Children change two AA cells through the back of a small plywood robot. This part closes that opening, lifts by hand without a tool, and stays attached. Datum: the middle of the hinge line.

- Two fixed ears, 3 thick, with inner faces at x = ±31.5, have 4.5 mm holes on the hinge line. Their outline is a 4.5 radius about it. One ear is fitted after this part.
- The walls' rear edges lie 1.5 in front of the hinge line. The body is 75 wide.
- The fixed plate below begins 41.5 under the line.
- The top plate's underside is 5.5 above the line and reaches 5 behind it.
- The cells' tray, 58 wide, lies between 5.5 and 37.5 below the line.
- The body leans back 3 degrees.
- Load: its own weight and a child's fingers.
- 20,000 a year, at the least cost.

Cost favours a single flat piece with its hinge pins cut in one with it. It is 3 mm plywood, cut by laser. The pins are then 3 x 3 and square, 4.24 over the corners, and turn freely in the 4.5 holes. They stand out 4 on each side, right through the ears, and are trapped once the second ear is on.

Between the ears the door is 62 wide, with 0.5 free at each side. From 5 below the line it widens to 75 and covers the walls' edges, 0.5 clear of the ears. It ends 0.5 above the fixed plate.

Its upper edge stands 4.5 above the line. With half the thickness it sweeps a radius of 4.7, inside the 5.5 under the top plate.

There is no catch; weight shuts it. As the body leans, the door hangs 3 degrees open, about 2 mm at its lower edge. I accept that gap.

The model, in build123d:

```python
"""Door. Battery door, with its hinge line along x at z = 1.5, the middle of its thickness.
The face towards the cells lies on z = 0, and y points up."""

from build123d import *

PLY = 3
WIDTH = 75
WALL_X = 33  # middle of each wall
CORNER_R = 3
INNER_X = WALL_X - PLY / 2
REAR_HEIGHT = 28
DOOR_GAP = 0.5
HINGE_Z = 69.5
EAR_R = 4.5
DOOR_TOP_Z = 74
DOOR_PIN_SPAN = 70
FOOT = (Align.CENTER, Align.MIN)

bottom = REAR_HEIGHT + DOOR_GAP - HINGE_Z
with BuildPart() as door:
    with BuildSketch() as outline:
        with Locations((0, bottom)):
            Rectangle(WIDTH, -bottom - EAR_R - DOOR_GAP, align=FOOT)
            fillet(outline.vertices().group_by(Axis.Y)[-1], CORNER_R)
            Rectangle(2 * (INNER_X - DOOR_GAP), DOOR_TOP_Z - HINGE_Z - bottom, align=FOOT)
        Rectangle(DOOR_PIN_SPAN, PLY)
    extrude(amount=PLY)

result = door.part
```
